A spring strut helps lift a robot's lower arm, and this part is the body round its springs. Measure from the pivot eye at the elbow. A cast steel end piece is welded on at 100 mm and centres itself with a 149.8 mm spigot, 4 mm long. At the other end the M152×2 thread of a screwed cap reaches in to 586 mm, and the cap's shoulder bears at 600 mm. Between them the largest spring is 146 mm outside, and a piston with a plastic guide ring of 149.5 mm slides 272 mm. The springs push on the cap with up to 7.8 kN, which this part carries back to the eye. The robot's arm passes 98 mm from the strut's axis. The place is dusty, with knocks from castings. Quantity: 150 a year.

Seamless S355 tube welds well to cast steel and has no seam for the guide ring to cross. The bore is honed to 150 mm, which gives the ring 0.25 mm a side and the spring 2 mm.

The outside is 160 mm, so the wall is 5 mm and the arm stays 18 mm away. Strength does not set that wall. Under the thread 4 mm remains, and 7,800 N / (π × 156 × 4) is only 4 MPa. The rest is for knocks and for a round bore after welding.

The tube is 500 mm long. A 3 mm chamfer on the outside at the eye end makes room for the weld. At the other end the bore for the thread runs 3 mm past the end of the cap's thread, so the cap bottoms on its own shoulder and not on the last turn.

The part in FreeCAD (millimetres):

```python
"""Can tube."""

import FreeCAD as App
import Part
from FreeCAD import Vector


def half_section(corners):
    """(r, z) points of a turned outline from its corners (d, z) or (d, z, chamfer)."""
    flat, points = [Vector(c[0] / 2, 0, c[1]) for c in corners], []
    for k, corner in enumerate(corners):
        near = (flat[k - 1], flat[(k + 1) % len(flat)])
        points += [flat[k] + (n - flat[k]).normalize() * corner[2] for n in near] if len(corner) > 2 else [flat[k]]
    return points


def revolved(corners):
    """A turned piece."""
    points = half_section(corners)
    profile = Part.Face(Part.makePolygon(points + [points[0]]))
    return profile.revolve(Vector(0, 0, 0), Vector(0, 0, 1), 360)


CAN_D, CAN_BORE, CAN_Z, CAN_THREAD = 160, 150, (100, 600), 152
CAN_SEAT = CAN_Z[1] - 14
CAN_TUBE = [(CAN_BORE, CAN_Z[0]), (CAN_D, CAN_Z[0], 3), (CAN_D, CAN_Z[1], 1), (CAN_THREAD, CAN_Z[1]), (CAN_THREAD, CAN_SEAT - 3), (CAN_BORE, CAN_SEAT - 3)]

result = revolved(CAN_TUBE)
Part.show(result)
```
